Dust and water must stay off a servo motor's encoder, at IP65, and its cable plug needs a seat. Seen from behind, and measured from the bracket's rear face and the shaft axis, the encoder is 32.1 mm across, with board lobes out to radius 18 at 0°, 108° and 252°; its leads reach back to 19.6 mm. The bracket has M2.5 threads, 5.6 deep, at ±17 across and ±9.8 up, and a rubber gasket whose 1 mm bead should be squeezed to 0.8. A nine-way socket, 8.4 mm with a flat and with a 9.4 × 0.8 mm flange, faces up at 13.3 mm back, 5.1 to the right and 21.8 above the axis; its plug has M2 screws at ±5.2 along and ±5.3 across. Keys pass at radius 23, 45° and 225°. Screws at 135° and 315° must stay blocked while the cover is on. The frame is 40 mm square; 100,000 a year.

The shape is a notched box with a stepped seat on top, which suits a moulding: flame-retardant PBT-GF30, parted at the rim, with one slide for the socket's seat.

The flat sides are 1.6 mm thick, the floor 2.9 and the corners 3.4 to 3.7. The room is 20 mm deep, 0.4 beyond the leads, and has a 32.4 mm bore with arms for the board's lobes. Four feet, 0.8 mm high, stand on the bracket round the screws, so the bead's squeeze doesn't depend on how hard they are tightened. The screws sit in notches at 20.3 mm; M2.5 × 25 then bites 4.7 mm and its heads stay within the cover's end.

The socket drops into a hole with a matching flat, so it can only be glued in one way. Four blind holes take threaded inserts for the plug, and two inner ribs, each under a pair of them, keep 1 mm of wall below. Two corners are fluted for the keys. In the other two, a guard 2.4 mm thick at its rim, and hollowed to 1.4 within, stands behind each blocked screw. Under the guards the parting steps up from the rim, and the mould half there draws toward the bracket; with the draft of the other walls, the cover's wall would widen that way by 0.07 mm and catch. So wall and feet under each guard lean in by 1° toward the bracket instead.

The model, in CadQuery:

```python
"""Encoder cover."""

from math import cos, radians, sqrt, tan
import cadquery as cq

FRAME = 40
BOLT_R = 23  # 40 mm servo flange: two M4 on a 46 circle
CORNER = BOLT_R * cos(radians(45))
BRACKET_END = 59.5
MOTOR_END = 82.4
MOULD_DRAFT = 1
LONG_DRAFT = 0.55
LEAD_IN = 0.3
GLUE_LINE = 0.05
EDGE_R = 0.5
TOP_HALF, SIDE_HALF, WAIST_R, SHOULDER_R = 12.5, 12.9, 19.7, 2.4
REAR_FLUTE_R = 3.1
GASKET_GAP = 0.8
COVER_L = MOTOR_END - BRACKET_END
COVER_WALL, COVER_FLOOR, COVER_BORE_D, COVER_FILLET = 1.6, 2.9, 32.4, 1.1
COVER_DEPTH = COVER_L - COVER_FLOOR
ARM_HALF, SIDE_ROOM_HALF = 10.4, 6.4
COVER_SCREW_AT = [(x * 17, y * 9.8) for x in (-1, 1) for y in (-1, 1)]
COVER_HOLE_D, FOOT_R, SEAT_Z, SEAT_R = 2.9, 2.15, 20.3, 3.2
RIB_W, RIB_Y, RIB_Z = 5, 17.3, 5.4  # under the plug's thread inserts
TAB_Z, TAB_T, TAB_R, TAB_RIM, TAB_RECESS = 3.8, 2.4, 1.8, 0.9, 1
STEPS = [(-6.5, 12.9, 2.9, 22.4, 20.6), (-4.6, 12.85, 4.2, 21.2, 21.8)]  # socket seat: near and far edge, front, rear, top
KEY_FLAT = 0.7
SIGNAL_Z, SIGNAL_X, SIGNAL_Y = 72.8, 5.1, STEPS[-1][-1]  # the socket's face; Z counts from the motor's mounting face, as BRACKET_END and MOTOR_END do
SIGNAL_SCREW_AT = [(x * 5.2, y * 5.3) for x in (-1, 1) for y in (-1, 1)]
WAY_D = 8.4
WAY_FLANGE_D = 9.4
WAY_FLANGE_T = 0.8
WAY_TAIL = 4.6
INSERT_D = 3
INSERT_L = 3


def lean(depth, draft=MOULD_DRAFT):
    """How far a drafted wall moves in over that depth."""
    return depth * tan(radians(draft))


def level(z):
    return cq.Workplane("XY", origin=(0, 0, z))


def rounded(places, width, height, radius):
    """Rounded rectangles at these places, ready to extrude."""
    return places.sketch().rect(width, height).vertices().fillet(radius).finalize()


def around_screws(radius):
    """Centres of squares 4 radii wide whose inner corners are round the cover's screws."""
    return [(x * (1 + radius / abs(x)), y * (1 + radius / abs(y))) for x, y in COVER_SCREW_AT]


def half_turn_outline(path):
    """A closed outline from one half of it, clockwise: x, y and the radius of the arc that leads there (0: a line, negative: hollow)."""
    x, y, _ = path[-1]
    outline = cq.Workplane("XY").moveTo(-x, -y)
    for side in (1, -1):
        for x, y, radius in path:
            end = (side * x, side * y)
            outline = outline.radiusArc(end, radius) if radius else outline.lineTo(*end)
    return outline.close()


def drafted(outline, sections):
    """The straight-walled solid through this outline's sections, each given as z and inset."""
    wires = [outline(inset).val().moved(cq.Location(cq.Vector(0, 0, z))) for z, inset in sections]
    return cq.Workplane(obj=cq.Solid.makeLoft(wires, True))


SIGNAL_SEAT = cq.Plane(origin=(SIGNAL_X, SIGNAL_Y, SIGNAL_Z - BRACKET_END), xDir=(0, 0, 1), normal=(0, 1, 0))


def cross_outline(inset):
    """The section of bracket and cover: notched for the tie screws, fluted for the mounting screws."""
    half, top, side = FRAME / 2 - inset, TOP_HALF - inset, SIDE_HALF - inset
    waist, shoulder, edge = WAIST_R - inset, SHOULDER_R - inset, 2 * EDGE_R - inset
    flute_r = REAR_FLUTE_R + inset
    flute = CORNER - flute_r
    return half_turn_outline([
        (-top, half - edge, 0),
        (-top + edge, half, edge),
        (flute - edge, half, 0),
        (flute, half - edge, edge),
        (flute, CORNER, 0),
        (CORNER, flute, -flute_r),
        (half - edge, flute, 0),
        (half, flute - edge, edge),
        (half, -side + shoulder, 0),
        (half - shoulder, -side, shoulder),
        (sqrt(waist**2 - side**2), -side, 0),
        (top, -sqrt(waist**2 - top**2), waist),
    ])


def room_outline(inset):
    """The inside of the encoder cover."""
    half = FRAME / 2 - COVER_WALL - inset
    arm, side = ARM_HALF - inset, SIDE_ROOM_HALF - inset
    bore, r = COVER_BORE_D / 2 - inset, 1.5 - inset
    arm_y, side_x = sqrt(bore**2 - arm**2), sqrt(bore**2 - side**2)
    return half_turn_outline([
        (-arm, half - r, 0),
        (-arm + r, half, r),
        (arm - r, half, 0),
        (arm, half - r, r),
        (arm, arm_y, 0),
        (side_x, side, bore),
        (half - r, side, 0),
        (half, side - r, r),
        (half, -side + r, 0),
        (half - r, -side, r),
        (side_x, -side, 0),
        (arm, -arm_y, bore),
    ])


def screw_seats(grow, z):
    """The four notches in the cover's back, from z rearward."""
    size = 4 * SEAT_R + 2 * grow
    places = level(z).pushPoints(around_screws(SEAT_R))
    return rounded(places, size, size, SEAT_R + grow).extrude(COVER_L - z + 1, taper=-MOULD_DRAFT)


def on_cover_floor(bosses):
    """The cover's floor with these bosses on it, filleted at their roots."""
    reach = FRAME - 1
    roots = cq.selectors.BoxSelector((-reach, -reach, COVER_DEPTH - 0.1), (reach, reach, COVER_DEPTH + 0.1))
    return (
        level(COVER_DEPTH)
        .box(2 * FRAME, 2 * FRAME, FRAME, centered=(True, True, False))
        .union(bosses)
        .edges(roots)
        .fillet(COVER_FILLET)
    )


def cover_room():
    places = level(RIB_Z).pushPoints([(SIGNAL_X + y, RIB_Y + RIB_W / 2) for x, y in SIGNAL_SCREW_AT if x > 0])
    ribs = rounded(places, RIB_W, RIB_W, 0.8).extrude(COVER_DEPTH, taper=-LONG_DRAFT)
    room = drafted(room_outline, [(z, lean(z - GASKET_GAP)) for z in (0, COVER_DEPTH)])
    room = room.faces(">Z").edges().fillet(COVER_FILLET)
    for bosses in (screw_seats(COVER_WALL, SEAT_Z - COVER_WALL), ribs):
        room = room.cut(on_cover_floor(bosses))
    return room


def tab_outline(z, inset):
    """A guard behind each tie screw, which keeps the maker's setting of the encoder from being disturbed."""
    size = 10
    at = FRAME / 2 - 0.15 - size / 2
    places = level(z).pushPoints([(-at, at), (at, -at)])
    return rounded(places, size - 2 * inset, size - 2 * inset, TAB_R - inset)


def guard_room():
    """The guards' hollows and the room under them. That mould half draws toward the bracket, so wall and feet lean in that way."""
    top = TAB_Z + TAB_RECESS
    wall = drafted(cross_outline, [(z, lean(top - GASKET_GAP) + lean(top - z)) for z in (0, top)])
    return (
        tab_outline(0, -LEAD_IN).extrude(TAB_Z)
        .union(tab_outline(TAB_Z, TAB_RIM).extrude(TAB_RECESS))
        .cut(wall)
    )


def socket_seat():
    """The hole for the encoder's socket, with the flat that clocks it."""
    radius = WAY_D / 2 + GLUE_LINE
    flat = radius - KEY_FLAT
    chord = sqrt(radius**2 - flat**2)
    way = (
        cq.Workplane(SIGNAL_SEAT)
        .moveTo(flat, chord)
        .threePointArc((-radius, 0), (flat, -chord))
        .close()
        .extrude(-WAY_TAIL - 0.3)
    )
    flange = cq.Workplane(SIGNAL_SEAT).circle(WAY_FLANGE_D / 2 + GLUE_LINE).extrude(-WAY_FLANGE_T)
    return way.union(flange)


cover = drafted(cross_outline, [(z, lean(z - GASKET_GAP)) for z in (GASKET_GAP, COVER_L)])
cover = cover.faces(">Z").edges().chamfer(LEAD_IN)
cover = cover.union(tab_outline(TAB_Z, 0).extrude(TAB_T))

# Stepped seat of the socket
base = FRAME / 2 - 1
for near, far, front, rear, top in STEPS:
    plane = cq.Plane(origin=((near + far) / 2, base, (front + rear) / 2), xDir=(1, 0, 0), normal=(0, 1, 0))
    step = rounded(cq.Workplane(plane), far - near, rear - front, 1).extrude(top - base, taper=MOULD_DRAFT)
    cover = cover.union(step)

cover = cover.cut(cover_room()).cut(screw_seats(0, SEAT_Z))

# Feet stop on the bracket and set the gasket's squeeze
feet = (
    rounded(level(0).pushPoints(around_screws(FOOT_R)), 4 * FOOT_R, 4 * FOOT_R, FOOT_R)
    .extrude(GASKET_GAP)
    .intersect(cross_outline(0).extrude(GASKET_GAP))
)
cover = cover.union(feet).cut(guard_room())

screw_holes = (
    level(0)
    .pushPoints(COVER_SCREW_AT)
    .circle(COVER_HOLE_D / 2 + lean(SEAT_Z, LONG_DRAFT))
    .extrude(SEAT_Z, taper=LONG_DRAFT)
)
insert_holes = (
    cq.Workplane(SIGNAL_SEAT)
    .pushPoints(SIGNAL_SCREW_AT)
    .circle(INSERT_D / 2)
    .extrude(-INSERT_L - 0.5)
)
cover = cover.cut(screw_holes).cut(socket_seat()).cut(insert_holes)

result = cover
```
